A square steel column, 160 mm across, carries the table of a stapling station. Design the end plate that joins it to its neighbours; one goes at the foot and one at the head, ten a year in all.

From the column's axis, the M10 threads in the floor plate and in the table's 28 mm round bosses lie at x ±88, y ±115 mm. The fitter must be able to shift each joint by at least 12 mm either way in y, to line the table up with a conveyor.

The work pushes with 754 N along x, 561 mm above the foot joint, several times a minute. Both ends of the column must be closed. Indoors, dry.

The foot is the harder case, so it sizes both. Its moment is 754 × 0.561 = 423 N·m. With the plate tipping about its edge, 102.5 mm from the axis, each of the two pulled bolts takes 423 / 0.1905 / 2 = 1.1 kN. With the joint shifted fully, a bolt sits 51 mm outside the column's face; over half the plate's width, 102 × 15 mm, that gives about 15 MPa.

I choose S235, 205 × 300 × 15 mm, plasma cut. The four slots are milled, 42 × 12 mm with their length in y, and let an M10 bolt move 16 mm each way. They end 14 mm short of the plate's edge.

A 10 mm hole in the middle lets hot air out of the column while its second end is welded. At the foot the floor plate covers it. At the head the table stands clear on its bosses and would leave the hole open, so there I close it with a ribbed plastic plug for a 10 mm hole, pressed in after painting and before the table goes on. The plate is painted with the pedestal.

The model, in build123d:

```python
"""Column flange."""

import math
from collections import namedtuple
from build123d import *

RIGHT = (1, 0, 0)
REAR = (0, 1, 0)
UP = (0, 0, 1)
DOWN = (0, 0, -1)
BOTH = (-1, 1)
CUT = Mode.SUBTRACT
G18, G14 = 9.73, 13.16  # ISO 228 ports G1/8 and G1/4
CORE = {3: 2.5, 4: 3.3, 5: 4.2, 6: 5, 8: 6.8, 10: 8.5, G18: 8.8, G14: 11.8}
DRILL_POINT = 118
FLANGE_L, FLANGE_W, FLANGE_T, VENT_D = 205, 300, 15, 10
BOLT_X, BOLT_Y, SLOT_L, SLOT_W = 88, 115, 42, 12
BOLTS = [(a * BOLT_X, b * BOLT_Y) for a in BOTH for b in BOTH]
Drilled = namedtuple("Drilled", "at way d depth core fit flat sink", defaults=(0, False, False, 0))
COLUMN_FLANGE_HOLES = [Drilled((0, 0, FLANGE_T), DOWN, VENT_D, FLANGE_T + 0.5)]  # vent for welding; at the head a plastic plug closes it


def aim(at, way=UP, toward=None):
    """A place whose z points along way and whose x points along toward."""
    return Location(Plane(at, toward or (REAR if abs(way[0]) > 0.9 else RIGHT), way))


def outline(corners):
    """A sketch through corners (x, y) or (x, y, radius)."""
    with BuildSketch() as sketch:
        with BuildLine():
            Polyline(*[c[:2] for c in corners], close=True)
        make_face()
        for x, y, radius in (c for c in corners if len(c) > 2 and c[2]):
            fillet(sketch.vertices().sort_by_distance((x, y, 0))[0], radius)
    return sketch.sketch


def drill(holes):
    for hole in holes:
        small, deep = (CORE[hole.d], hole.core) if hole.core else (hole.d, hole.depth)
        corners = [(0, 0), (hole.sink / 2, 0), (hole.d / 2, (hole.sink - hole.d) / 2)] if hole.sink else [(0, 0), (hole.d / 2, 0)]
        corners += [(hole.d / 2, hole.depth)] + [(small / 2, hole.depth), (small / 2, deep)] * bool(hole.core)
        corners += [(0, deep + (0 if hole.flat else small / 2 / math.tan(math.radians(DRILL_POINT / 2))))]
        revolve(aim(hole.at, hole.way) * Rot(90, 0, 0) * outline(corners), Axis(hole.at, hole.way), mode=CUT)


with BuildPart() as flange:
    with BuildSketch():
        RectangleRounded(FLANGE_L, FLANGE_W, 3)
        with Locations(*BOLTS):
            SlotOverall(SLOT_L, SLOT_W, rotation=90, mode=CUT)
    extrude(amount=FLANGE_T)
    drill(COLUMN_FLANGE_HOLES)

result = flange.part
```
